Please design the hub for the two large wheels of an outdoor cart. It turns on a fixed 12 mm steel axle at walking pace and carries 320 N.

Datum is the tyre's centre plane. Along the axle the hub runs between two plastic washers, 24 mm across. One face is 25 mm from the datum on the leg's side, the other 7.5 mm on the side away from the leg, toward the middle of the cart. It should have about 1 mm of end play.

The rubber tyre is 40 mm wide with a 105.6 mm bore, which narrows to 105 mm at both edges. In the middle of the bore is a groove 3 mm wide and 2 mm deep. The tyre must stay on without glue.

Sun, rain and grit are normal, and nobody will oil it. 20,000 a year.

An unoiled bearing in the rain, at this number, suits one moulding that is hub and bearing together. UV-stabilised PP does not rust and slides on steel.

The bearing is 31.5 mm long, which leaves the 1 mm of end play. Its 12.3 mm bore is straight only for 5.6 mm, right under the tyre's centre, and opens towards both ends as draft. The load acts there without tilting the wheel: 320 N on 12 x 5.6 mm is 4.8 MPa.

The rim is 108 mm across, so it stretches the tyre by 2.4 mm. A 2 mm ridge fills the tyre's groove and stops it walking off.

A 3 mm web joins rim and bearing, with 1.8 mm ribs in six petals on both faces instead of a thicker web. Six gussets steady the long end of the bearing. The mould parts in the middle of the web, and the ribs and rim taper away from it. The gate's mark hides under the tyre.

The model, in CadQuery:

```python
"""Wheel hub. Origin in the middle of the web; the long end of the bearing, +z, points to the leg."""

import math

import cadquery as cq

ROOT_R = 0.6  # inside corners of mouldings and castings
TYRE_WIDTH = 40
RIM_R = 54
RIM_WALL = 3
RIM_DRAFT = 0.3
RIDGE = 2
WEB, RING_R, RING_HEIGHT, PETALS, PETAL_AT, PETAL_R, RIB, RIB_HEIGHT = 3, 19, 10, 6, 35, 11, 1.8, 7
HUB_D, HUB_BORE, HUB_IN, HUB_OUT = 19, 12.3, 7, 24.5
HUB_LAND = 2.8  # the bore is straight so far to each side of the web


def petal(inset, z):
    r = PETAL_R - inset
    angle, length = math.radians(105), PETAL_AT - RING_R
    side_x, side_y = PETAL_AT + r * math.cos(angle), r * math.sin(angle)
    root_x, root_y = side_x - length * math.sin(angle), side_y + length * math.cos(angle)
    return (
        cq.Workplane("XY", origin=(0, 0, z))
        .moveTo(side_x, -side_y)
        .threePointArc((PETAL_AT + r, 0), (side_x, side_y))
        .lineTo(root_x, root_y)
        .lineTo(root_x, -root_y)
        .close()
    )


half, web = TYRE_WIDTH / 2, WEB / 2
face, crest = (0, 0, web), (0, 0, RIB_HEIGHT)

# ring rib between the petals
hub = cq.Workplane("XY", origin=face).circle(PETAL_AT - RIB).extrude(RIB_HEIGHT - web - 1, taper=1)
hub = hub.cut(cq.Workplane("XY", origin=crest).circle(PETAL_AT - 2 * RIB).extrude(web - RIB_HEIGHT, taper=1))

# petal ribs
outer = petal(0, web).extrude(RIB_HEIGHT - web, taper=1)
inner = petal(RIB, RIB_HEIGHT).extrude(web - RIB_HEIGHT, taper=1)
for i in range(PETALS):
    hub = hub.union(outer.rotate((0, 0, 0), (0, 0, 1), i * 360 / PETALS))
for i in range(PETALS):
    hub = hub.cut(inner.rotate((0, 0, 0), (0, 0, 1), i * 360 / PETALS))
hub = hub.cut(cq.Workplane("XY").cylinder(TYRE_WIDTH, RING_R - 1))

# web, hub ring, and rim with the ridge that keeps the tyre on
section = (
    cq.Sketch()
    .polygon([
        (HUB_D / 2 - 1, 0), (RIM_R + RIDGE, 0), (RIM_R + RIDGE, web), (RIM_R, web),
        (RIM_R - RIM_DRAFT, half), (RIM_R - RIM_WALL + RIM_DRAFT, half), (RIM_R - RIM_WALL, web),
        (RING_R, web), (RING_R - 0.2, RING_HEIGHT), (RING_R - 2.3, RING_HEIGHT), (RING_R - 2.5, web),
        (HUB_D / 2 - 1, web), (HUB_D / 2 - 1, 0),
    ])
    .vertices(cq.selectors.BoxSelector((RING_R - 3, web - 0.5, -1), (RIM_R - RIM_WALL + 1, web + 0.5, 1)))
    .fillet(ROOT_R)
)
hub = hub.union(cq.Workplane("XZ").placeSketch(section).revolve(360, (0, 0, 0), (0, 1, 0)))
hub = hub.mirror("XY", union=True)

# gussets from the bearing to the ring, on the leg's side
hub = hub.union(
    cq.Workplane("XY", origin=face)
    .polarArray((HUB_D / 2 + RING_R - 2) / 2, 0, 360, PETALS)
    .rect(RING_R - HUB_D / 2, RIB)
    .extrude(RING_HEIGHT - web - 1, taper=1)
)

# plain bearing
bore, outside = HUB_BORE / 2, HUB_D / 2
hub = hub.union(
    cq.Workplane("XZ")
    .polyline([
        (bore, HUB_LAND), (bore, -HUB_LAND), (bore + 0.04, -HUB_IN), (outside - 0.1, -HUB_IN),
        (outside, 0), (outside - RIM_DRAFT, HUB_OUT), (bore + 0.2, HUB_OUT),
    ])
    .close()
    .revolve(360, (0, 0, 0), (0, 1, 0))
)

result = hub
```
